Below a 305 mm trim saw, chips leave the teeth at 46 m/s and must be led to an extraction outlet; this piece is the rim of the box that catches them. From the saw's axis, seen from the front, the flat back plate offers an outlet of 96 mm diameter centred 124 mm left and 170 mm down; a curved guard band of 180 mm outer radius ends at axis height on the right, the left side must stay open down to 47 mm below the axis, the deck lies 242 mm below, and a cutter hood stands 184 mm to the right. The saw and its chipping disc turn between 11 and 32 mm in front of the back plate, and a flat cover closes the box in front. The number needed is 150 a year.

A single bent strip can form the right side, the floor and the left side, so that's what I use: 3 mm DC01, laser cut, with three bends, then welded to the back plate and painted.

It starts under the guard band, 180 mm right of the axis, and drops about 118 mm. From there it slopes down to the left, runs flat 227 mm below the axis and turns up the left side to 47 mm below it. The slope leads the chips toward the outlet, which sits in the lower left corner with only 5 to 6 mm between its edge and the sheet at the side and at the floor. The outlet is round, though, so the bend in the corner lies about 26 mm from its edge, and a few chips can settle there.

The blade's tips stay at least 24 mm from the strip all round. The strip is 44 mm wide, which leaves about 12 mm between the saw and the front cover. It clears the deck by nearly 15 mm and the hood by 4 mm.

CAD program (CadQuery, mm):

```python
"""Guard chute."""

import cadquery as cq

GUARD_R = 180
GUARD_T = 3
CHUTE_W = 44
CHUTE = ((GUARD_R, 0), (GUARD_R, -120), (-70, -228), (-GUARD_R, -228), (-GUARD_R, -47))


def folded(plane, line, t, amount):
    """Sheet along a middle line, bent with an inside radius of 1.5 thicknesses."""
    points = [cq.Vector(*p) for p in line]
    normals = [(b - a).normalized().cross(cq.Vector(0, 0, 1)) for a, b in zip(points, points[1:])]
    pairs = list(zip(normals[:1] + normals, normals + normals[-1:]))
    sides = {s: [p + (m + n) * (s * t / 2 / (1 + m.dot(n))) for p, (m, n) in zip(points, pairs)] for s in (1, -1)}
    outline = [(p.x, p.y) for p in sides[1] + sides[-1][::-1]]
    sheet = cq.Workplane(plane).polyline(outline).close().extrude(amount)
    for s, side in sides.items():
        for corner, (m, n) in list(zip(side, pairs))[1:-1]:
            middle = sheet.plane.toWorldCoords((corner.x, corner.y, amount / 2))
            radius = (2.5 if s * m.cross(n).z > 0 else 1.5) * t
            bend = sheet.edges(cq.selectors.ParallelDirSelector(sheet.plane.zDir))
            sheet = bend.edges(cq.selectors.NearestToPointSelector(middle.toTuple())).fillet(radius)
    return sheet


def chute_line():
    half = GUARD_T / 2
    return [(x - half * (x == GUARD_R) + half * (x == -GUARD_R), y + 1.5 * half * (0 < k < len(CHUTE) - 1)) for k, (x, y) in enumerate(CHUTE)]


result = folded("XY", chute_line(), GUARD_T, CHUTE_W)
```
